- Takes 200 A from a meter socket's right-hand contact plate to the far pole of a plug-in breaker on the left.
- Datum: the plate's 6.6 mm hole and rear face. An M6 self-clinching stud, pressed into a 6 mm hole in the strap from behind, passes the plate's hole and takes a washer and nut in front. The plate is 26 mm wide; the opening behind it ends 17 mm left and 9.5 mm above the hole.
- An insulating rib starts 10.1 mm above the hole and reaches 8 mm back.
- Wall passage: two insulating halves that close round the strap; slot 3.6 x 22.6 mm high, 119 to 141 mm left, centred 76.5 mm back.
- Breaker: its clip, with 1 mm chamfers inside the mouth, takes an upright blade, 22 x 3 mm, pointing forward, centred 190.2 mm left, its tip 23 mm back. The breaker's plastic mount has a 2.5 mm floor, 41.5 to 44 mm back. The mount slides down 4 mm and is screwed to its rail; it must then hold the blade against the breaker's push and pull.
- The other pole's strap runs left too, its rear face 53 mm back. Keep 19 mm apart; a 30 kA peak parts them with 7.2 kN/m.
- Outdoor cabinet; 9,000 a year.

The strap has to cross behind its neighbour and end as the breaker's blade. I make both from one strip of tinned copper, 22 x 3 mm, in a progressive die. One piece saves a joint at 200 A. The section carries 200 / 66 = 3.0 A/mm².

From the pad the leg drops back at the left end of the opening. The long run lies 75 mm back, which leaves 22 mm of air behind the other strap, and passes the wall's slot with 0.3 mm play. Then it turns forward as the blade, whose tip corners are rounded to lead it through the mount's floor. Its 3 mm thickness stays square at the tip; the clip's own chamfers lead it in.

At full width the strap's upper edge would run 1.5 mm into the opening's edge and 0.9 mm into the insulating rib. It is cut back by 2 mm there.

A notch 4 mm deep and 3.2 mm wide in the blade's upper edge takes the mount's floor, which so holds the blade both ways. The current density rises to 3.7 A/mm² over that short length.

The slot steadies the run in a short circuit; its bending is still to be tested.

The model, in build123d:

```python
"""Load strap B.

X runs to the right, Y up and Z forward. z = 0 is the plate's rear face; the hole's axis is at x = 36.5, y = 0.
"""

from itertools import pairwise
from build123d import *

SHEET = 1.5  # 16 gauge; inside bend radii are one thickness
SEAM_LEFT = 210
SEAM_RIGHT = 411
METER_X = (SEAM_LEFT + SEAM_RIGHT) / 2
WALL = 2.5
BREAKER_X = 169.5
SEAT_Y = 33
JAW_SPAN = 73
JAW_AT = JAW_SPAN / 2
BAR = 3  # jaw plates and straps
PLATE_W = 26
SCREW_PAD = 58
STUD = 6
LOAD_STRAP_W, LOAD_STRAP_LEG, LOAD_STRAP_Y = 22, 20, (83, 108)
LOAD_PAD_EDGE, LOAD_PAD_Z = 9, -18  # the upper edge is cut back to 9 above the hole, from the pad to 18 behind the plate, to clear the opening's edge and the insulating rib
POLE, STAB_TIP_Y = 25.4, 56  # plug-in breaker stabs, 1 in apart
STAB_NOTCH, STAB_NOTCH_W, STAB_NOTCH_R = 4, 3.2, 1  # the mount's floor slides into it, and takes the breaker's push and pull
MOUNT_Y = 68
MOUNT_H = 9
CUT = Mode.SUBTRACT


def bent(*points, t=SHEET, r=None):
    """Section of bent sheet: one face follows the points, the metal lies to their left."""
    r = r or t
    near = [Vector(p) for p in points]
    ways = [(b - a).normalized() for a, b in pairwise(near)]
    lefts = [Vector(-w.Y, w.X) for w in ways]
    far = [p + (a + b) * (t / (1 + a.dot(b))) for p, a, b in zip(near, [lefts[0], *lefts], [*lefts, lefts[-1]])]
    with BuildSketch() as section:
        Polygon(*near, *reversed(far), align=None)
        for k, (a, b) in enumerate(pairwise(ways), 1):
            outer, inner = (near[k], far[k]) if a.cross(b).Z > 0 else (far[k], near[k])
            fillet(section.vertices().sort_by_distance(outer)[0], r + t)
            fillet(section.vertices().sort_by_distance(inner)[0], r)
    return section.sketch


def pads(spots, w, h, r=0):
    """Rectangles about their middles."""
    with BuildSketch() as shape:
        with Locations(*spots):
            Rectangle(w, h)
        if r:
            fillet(shape.vertices(), r)
    return shape.sketch


def discs(spots, d):
    with BuildSketch() as shape:
        with Locations(*spots):
            Circle(d / 2)
    return shape.sketch


def outline(*points):
    """A polygon that faces +Z whichever way its points run."""
    area = sum(a[0] * b[1] - b[0] * a[1] for a, b in pairwise([*points, points[0]]))
    with BuildSketch() as shape:
        Polygon(*(points if area > 0 else reversed(points)), align=None)
    return shape.sketch


def along_x(sketch, x0, x1, mode=Mode.ADD):
    """Extrudes a sketch drawn in (y, z)."""
    extrude(Plane.YZ.offset(x0) * sketch, amount=x1 - x0, dir=(1, 0, 0), mode=mode)


def along_y(sketch, y0, y1, mode=Mode.ADD):
    """Extrudes a sketch drawn in (x, z)."""
    extrude(Plane.XZ.offset(-y0) * sketch, amount=y1 - y0, dir=(0, 1, 0), mode=mode)


def along_z(sketch, z0, z1, mode=Mode.ADD, draft=0):
    """Extrudes a sketch drawn in (x, y); with draft it narrows from z0 to z1."""
    faces = [face if z1 > z0 else -face for face in (Plane.XY.offset(z0) * sketch).faces()]
    extrude(faces, amount=abs(z1 - z0), taper=draft, mode=mode)


side = 1

run = SEAT_Y - LOAD_STRAP_Y[side > 0]
stab = BREAKER_X - METER_X - side * POLE / 2 + BAR / 2
pad, leg = (0, LOAD_STRAP_LEG) if side > 0 else (-BAR, -LOAD_STRAP_LEG - BAR)
edge, tip, floor = LOAD_STRAP_W / 2, SEAT_Y - STAB_TIP_Y, SEAT_Y - MOUNT_Y - MOUNT_H + WALL / 2
with BuildSketch() as relief:
    add(outline((LOAD_PAD_EDGE, BAR), (LOAD_PAD_EDGE, LOAD_PAD_Z), (edge, LOAD_PAD_Z - BAR), (edge, run), (edge + BAR, run), (edge + BAR, BAR)))
    fillet(relief.vertices().filter_by_position(Axis.Y, LOAD_PAD_Z - BAR, LOAD_PAD_Z), BAR)
with BuildSketch() as notch:
    add([pads([(edge, floor)], 2 * STAB_NOTCH, STAB_NOTCH_W), pads([(edge + STAB_NOTCH, floor)], 2 * STAB_NOTCH, 3 * STAB_NOTCH_W)])
    fillet(notch.vertices(), STAB_NOTCH_R)
with BuildPart() as strap:
    along_y(bent((side * (JAW_AT + PLATE_W / 2), pad), (leg, pad), (leg, run), (stab, run), (stab, tip), t=BAR), -LOAD_STRAP_W / 2, LOAD_STRAP_W / 2)
    along_x(relief.sketch, 0, side * SCREW_PAD, CUT)
    fillet(strap.edges().filter_by(lambda end: abs(end.length - BAR) < 1e-4 and (side * end.center().X > JAW_AT and end.center().Z > -BAR or abs(end.center().Z - tip) < 1e-4)), BAR)
    along_x(notch.sketch, stab - BAR, stab, CUT)
    along_z(discs([(side * JAW_AT, 0)], STUD), -BAR, 0, CUT)

result = strap.part
```
